The drop nozzle of a fraction collector hangs beside a hollow arm, while its carriage runs inside. Link the two. Heights are from the arm's underside, distances behind from the nozzle's axis.

- Nozzle: a plastic sleeve 4 mm across, upright, 14 outside the arm's left face. Its collar rests 20 up. Users take it out without tools.
- The arm's wall is 1 thick and has a slot from 15 to 21 up. At the ends of travel the slot is free only from 7 to 38 behind.
- Carriage: a side face 1.5 inside the arm's left face, with M2 threads 14.5 and 33.5 behind, 18 up.
- Load: 0.1 kg of tubing and its drag, accelerated at 1.5 m/s².
- Drips of solvent and dilute acid.
- Needed: 300 a year.

The shape is a nose for the nozzle, a bar along the arm and a tab through the slot. I mill it in one piece from 6061 and anodise it; a joint between nose and tab would only add play.

The nose is 10 mm high with its top 20 mm up, where the collar rests. A 4.1 mm hole guides the sleeve. An M3 thread from the left meets that hole after about 4 mm and takes a thumb screw, so no tool is needed.

The bar is 5 mm thick and passes 2 mm outside the arm. From it the tab reaches in to the carriage's face. It is 4 mm high in the 6 mm slot, 1 mm free above and below, and lies from 12 to 36 mm behind the nozzle, inside the free length at both ends.

Two 2.4 mm holes, 19 mm apart, run through bar and tab. The tubing's 1 N acts 15.5 mm outside the carriage's face. The screws sit 2 mm from the tab's edge, so this pulls on the two with 15.5 / 2 = 8 N together, which M2 screws bear easily.

The part in build123d (millimetres):

```python
"""Nozzle holder. Its origin lies on the nozzle's axis, 10 above the arm's underside."""

from collections import namedtuple
from build123d import *

PITCH = {2: 0.4, 3: 0.5, 4: 0.7}
CLEAR = {2: 2.4, 3: 3.4, 4: 4.5}
Rail = namedtuple("Rail", "length width height waist pitch count hole head sink top gap block_w block_l steel_l along across thread deep")
Y_RAIL = Rail(270, 7, 4.8, 5.8, 15, 18, 2.4, 4.2, 2.3, 8, 1.5, 17, 22.5, 13.5, 8, 12, 2, 2.5)  # miniature 7


def row(pitch, count):
    return [(k - (count - 1) / 2) * pitch for k in range(count)]


ANGLE_T = 5
Y_RAIL_X = 10.5
RAIL_SEAT = 0.5
Y_BLOCK_TOP = ANGLE_T - RAIL_SEAT + Y_RAIL.top
SLED_XS = (-9, 8.5)
SLED_L = 24
EAR_SCREW_PITCH = 19
EAR_SCREW_Z = 5.5
NOZZLE_AHEAD = 24
NOZZLE_X = -14
HOLDER_Z, HOLDER_H, HOLDER_HOLE, HOLDER_R = 10, 10, 4.1, 3
NOSE_LEFT, NOSE_YS, BAR_XS, TAB_T = -6, (-5, 6), (7, 12), 4
THUMB_Z = 5
TAB_X = Y_RAIL_X + SLED_XS[0] - NOZZLE_X
HOLDER_SCREWS = [(NOZZLE_AHEAD + y, Y_BLOCK_TOP + EAR_SCREW_Z - HOLDER_Z) for y in row(EAR_SCREW_PITCH, 2)]
UP = (0, 0, 1)
LEFT = (-1, 0, 0)
UNDER = (Align.CENTER, Align.CENTER, Align.MAX)


def facing(point, out):
    return Plane(point, z_dir=out).location


def between(us, vs, r=0, mode=Mode.ADD):
    """A rectangle in the open sketch, from edge to edge."""
    with Locations((sum(us) / 2, sum(vs) / 2)):
        if r:
            RectangleRounded(us[1] - us[0], vs[1] - vs[0], r, mode=mode)
        else:
            Rectangle(us[1] - us[0], vs[1] - vs[0], mode=mode)


def corners(sketch, *points):
    return [sketch.vertices().sort_by_distance(p)[0] for p in points]


def drill(places, out, d, depth):
    with Locations(*[facing(p, out) for p in places]):
        Cylinder(d / 2, depth, align=UNDER, mode=Mode.SUBTRACT)


def tap(places, out, m, length, through=False):
    """Tapped holes; a blind one is drilled three pitches deeper than its thread."""
    drill(places, out, m, length)
    if not through:
        drill(places, out, m - PITCH[m], length + 3 * PITCH[m])


tab = (NOZZLE_AHEAD - SLED_L / 2, NOZZLE_AHEAD + SLED_L / 2)
with BuildPart() as holder:
    with BuildSketch() as outline:
        between((NOSE_LEFT, BAR_XS[1]), NOSE_YS)
        between(BAR_XS, (0, tab[1]))
        fillet(corners(outline, (BAR_XS[0], NOSE_YS[1]), (NOSE_LEFT, NOSE_YS[0]), (NOSE_LEFT, NOSE_YS[1])), HOLDER_R)
    extrude(amount=HOLDER_H)
    with BuildSketch(Plane.XY.offset(HOLDER_H)):  # this tab reaches through the arm's slot
        between((BAR_XS[0], TAB_X), (0, tab[1]))
        between((BAR_XS[1], 2 * TAB_X), (-SLED_L, tab[0]), HOLDER_R, Mode.SUBTRACT)
    extrude(amount=-TAB_T)
    drill([(0, 0, HOLDER_H)], UP, HOLDER_HOLE, HOLDER_H)
    tap([(NOSE_LEFT, 0, THUMB_Z)], LEFT, 3, -NOSE_LEFT, through=True)
    drill([(BAR_XS[0], y, z) for y, z in HOLDER_SCREWS], LEFT, CLEAR[2], TAB_X - BAR_XS[0])

result = holder.part
```
